- One left and one right leg of a toy spider that runs on hidden wheels. The legs only swing; they carry nothing.
- Datum: the pair's upright pivot, at floor height; y to the tail.
- Pivot post: 2.5 mm at its top, widening downward by 0.6° a side, between a step at z 12.0 and a keeper at z 16.9.
- A slider plate, z 10.8 to 12.0, has a 2.08 mm wide slot across the toy, 8 mm left of the pivot. It moves ±0.7 mm fore and aft, 7.5 times a second.
- Neighbouring pairs pivot 5.2 mm ahead and behind, and swing the opposite way. Their knees are at (±34.5, −13) and (±30, 16), their feet at (±80.5, −31) and (±74, 40).
- The legs should arch to about the height of the back, 38 mm, and end near the floor without touching it.
- A child may shake the toy by one foot: 1 N upward.
- 200,000 a year.

Nothing here bears weight, but a foot gets grabbed, so I want a plastic that bends before it snaps: polypropylene, moulded as one piece from foot to foot.

The hub is 4.7 mm across, which leaves 0.5 mm to the next hub. Its bore follows the post's taper with 0.1 mm of play. A 2 mm pin reaches down through the slider's slot and turns ±0.7 mm into ±5°.

Each thigh starts as an oval 2.6 mm wide and 4.4 mm high. Two neighbours close by 1.9 mm there, so about 0.7 mm stays free. One newton at the foot, 66 mm from the root, makes 66 N·mm on about 4.9 mm³, or 13 MPa; PP yields near 30.

The knees, at (±33, 2.5), lie between the neighbours' knees. They are 7.5 mm high and cored from below by a 1.7 mm slot that leaves 4 mm above it, against sink marks. The mould parts along the legs' curve.

The part in CadQuery (millimetres):

```python
"""Third legs."""

import math
import cadquery as cq

RUN = 0.1
LEAD_IN = 0.3
SMALL_LEAD = 0.15
ROOT_Z, ANKLE = 14.45, 0.37  # the ankle's place from knee to tip
LEG_PAIRS = [(10.5, (30, -18.5), (70, -38), (27.5, 14.5, 9.5), (28, 10, 4.8)),  # the low foot stays off the floor when its pair leans
             (10.8, (34.5, -7.9), (80.5, -25.5), (30, 17, 11), (31.5, 17, 13.5)),
             (11.4, (33, 2.5), (75, 16), (33, 15.5, 9.5), (32.5, 14, 7)),
             (10.9, (30, 10.8), (74, 35), (32, 12.5, 6.5), (34.5, 18.5, 13))]
BAR, BAR_H = [(0.6, 3.5), (5, 3.2), (8.6, 2.7)], 4.4  # the crossbar runs from the hub into each thigh: x and width
THIGH = [(0, 0, 2.6, 4.4), (0.15, 0.06, 2.8, 4.7), (0.42, 0.35, 4.1, 6), (0.8, 0.85, 5.4, 7.2), (1, 1, 5.9, 7.5)]
SHIN = [(0.24, 0.16, 5.6, 7.7), (0.6, 0.58, 4.6, 6.9), (0.88, 0.89, 3.7, 5.3), (1, 1, 3.8, 5.2)]
FOOT = [(-0.04, -0.2, 3.1, 4.4), (0.2, 0.76, 3.1, 3.6), (0.55, 1.15, 2.8, 2.85), (0.88, 1.07, 2.1, 2.15), (0.98, 1.01, 1.5, 1.55), (1, 1, 0.9, 0.95)]
KNEE_FLESH, KNEE_SLOT_W = 4.0, 1.7  # the knee is cored out from below
POST_D = 2.5
HUB_D = 4.7
HUB_Z = (12.1, 16.8)
LEG_ARM, LEG_PIN_D = 8, 2
SLIDER_Z = (10.8, 12)
KEEPER_Z = (16.9, 18.2)


def lean(length, angle):
    return abs(length) * math.tan(math.radians(angle))


def post(x, y, bottom, top, d):
    return cq.Workplane("XY", origin=(x, y, bottom)).circle(d / 2).extrude(top - bottom)


def tapered_post(x, y, root, end, d, draft):
    """A round core from its root up to its free end, where it is d across."""
    return cq.Solid.makeCone(d / 2 + lean(end - root, draft), d / 2, end - root, cq.Vector(x, y, root), cq.Vector(0, 0, 1))


def lead_in(mouth, inward, d, by=LEAD_IN):
    """The chamfer that is cut from a bore's mouth, which it opens by so much a side."""
    return cq.Solid.makeCone(d / 2 + by, d / 2 - by / 6, LEAD_IN * 7 / 6, cq.Vector(*mouth), cq.Vector(*inward))


def eased(rows, places):
    """Rows at the given places (first column), on curves through the given rows that never overshoot them."""
    rates = [[(v - u) / (b[0] - a[0]) for u, v in zip(a, b)] for a, b in zip(rows, rows[1:])]
    slopes = [rates[0], *([2 * p * q / (p + q) if p * q > 0 else 0 for p, q in zip(a, b)] for a, b in zip(rates, rates[1:])), rates[-1]]
    out = []
    for place in places:
        k = min(max(sum(r[0] <= place for r in rows) - 1, 0), len(rows) - 2)
        h = rows[k + 1][0] - rows[k][0]
        t = (place - rows[k][0]) / h
        out.append([(1 + 2 * t) * (1 - t) ** 2 * a + t * (1 - t) ** 2 * h * p + t * t * (3 - 2 * t) * b + t * t * (t - 1) * h * q
                    for a, b, p, q in zip(rows[k], rows[k + 1], slopes[k], slopes[k + 1])])
    return out


def steps(a, b, count):
    return [a + (b - a) * k / count for k in range(count + 1)]


def leg_rows(pair, side):
    """A leg's own frame (x from root to tip, y level), and its upper and lower rows: along, across, z, width, height."""
    root_x, knee, tip, *heights = LEG_PAIRS[pair]
    knee_z, ankle_z, tip_z = heights[side < 0]
    root = cq.Vector(side * root_x, 0, 0)
    knee = cq.Vector(side * knee[0], knee[1], 0)
    tip = cq.Vector(side * tip[0], tip[1], 0)
    ankle = knee + (tip - knee) * ANKLE
    frame = cq.Plane(origin=root, xDir=tip - root, normal=(0, 0, 1))

    def limb(rows, a, b, z0, z1):
        return [(*frame.toLocalCoords(a + (b - a) * t).toTuple()[:2], z0 + (z1 - z0) * rise, w, h) for t, rise, w, h in rows]

    bar = [(*frame.toLocalCoords(cq.Vector(side * x, 0, 0)).toTuple()[:2], ROOT_Z, w / abs(frame.xDir.x), BAR_H) for x, w in BAR]
    upper = bar + limb(THIGH, root, knee, ROOT_Z, knee_z) + limb(SHIN, knee, ankle, knee_z, ankle_z)
    lower = limb(FOOT, ankle, tip, ankle_z, tip_z)
    shin = eased(upper, [lower[0][0]])[0]
    lower[0] = (*shin[:3], *lower[0][3:])
    ends = [r[0] for r in lower[-3:]]
    return frame, eased(upper, steps(upper[0][0], upper[-1][0], 28)), eased(lower, [*steps(lower[0][0], ends[0], 9), (ends[0] + ends[1]) / 2, *ends[1:]])


def limb_through(frame, rows):
    sections = []
    for u, v, z, w, h in rows:
        plane = cq.Plane(origin=frame.toWorldCoords((u, v, z)), xDir=(0, 0, 1), normal=frame.xDir)
        sections.append(cq.Workplane(plane).ellipse(h / 2, w / 2).val())
    return cq.Solid.makeLoft(sections)


def knee_slot(frame, rows):
    thick = [r for r in rows if r[0] > 0 and r[3] > 3.9]
    knee = max(thick, key=lambda r: r[2])
    k = thick.index(knee)
    stations = [(thick[0], -0.8), *((r, r[4] - KNEE_FLESH) for r in (thick[k - 4], thick[k - 1], knee, thick[k + 1], thick[k + 3])), (thick[-1], -0.8)]
    top, foot = KNEE_SLOT_W / 2, KNEE_SLOT_W / 2 + lean(9, 2)
    sections = [cq.Wire.makePolygon([frame.toWorldCoords((u, v + dv, z - h / 2 + deep - dz)) for dv, dz in ((top, 0), (-top, 0), (-foot, 9), (foot, 9))], close=True)
                for (u, v, z, _, h), deep in stations]
    return cq.Solid.makeLoft(sections, True)


def leg_pair(pair):
    """A left and a right leg, each one limb from the hub to the ankle, and a pin for the slider. The hub's bore has the post's taper."""
    legs = post(0, 0, *HUB_Z, HUB_D).rotate((0, 0, 0), (0, 0, 1), 90)
    for side in (1, -1):
        frame, upper, lower = leg_rows(pair, side)
        limbs = cq.Workplane().newObject([limb_through(frame, upper), limb_through(frame, lower)])
        legs = legs.union(limbs).cut(cq.Workplane(obj=knee_slot(frame, upper)))
    pin = post(LEG_ARM * (-1) ** pair, 0, SLIDER_Z[0] - 0.6, ROOT_Z, LEG_PIN_D).faces("<Z").edges().chamfer(LEAD_IN)
    bore = tapered_post(0, 0, HUB_Z[0] - 1, KEEPER_Z[0], POST_D + RUN, 0.6)
    mouth = lead_in((0, 0, HUB_Z[0]), (0, 0, 1), POST_D + 2 * RUN, SMALL_LEAD)
    return legs.union(pin).cut(cq.Workplane(obj=bore)).cut(cq.Workplane(obj=mouth))


result = leg_pair(2)
```
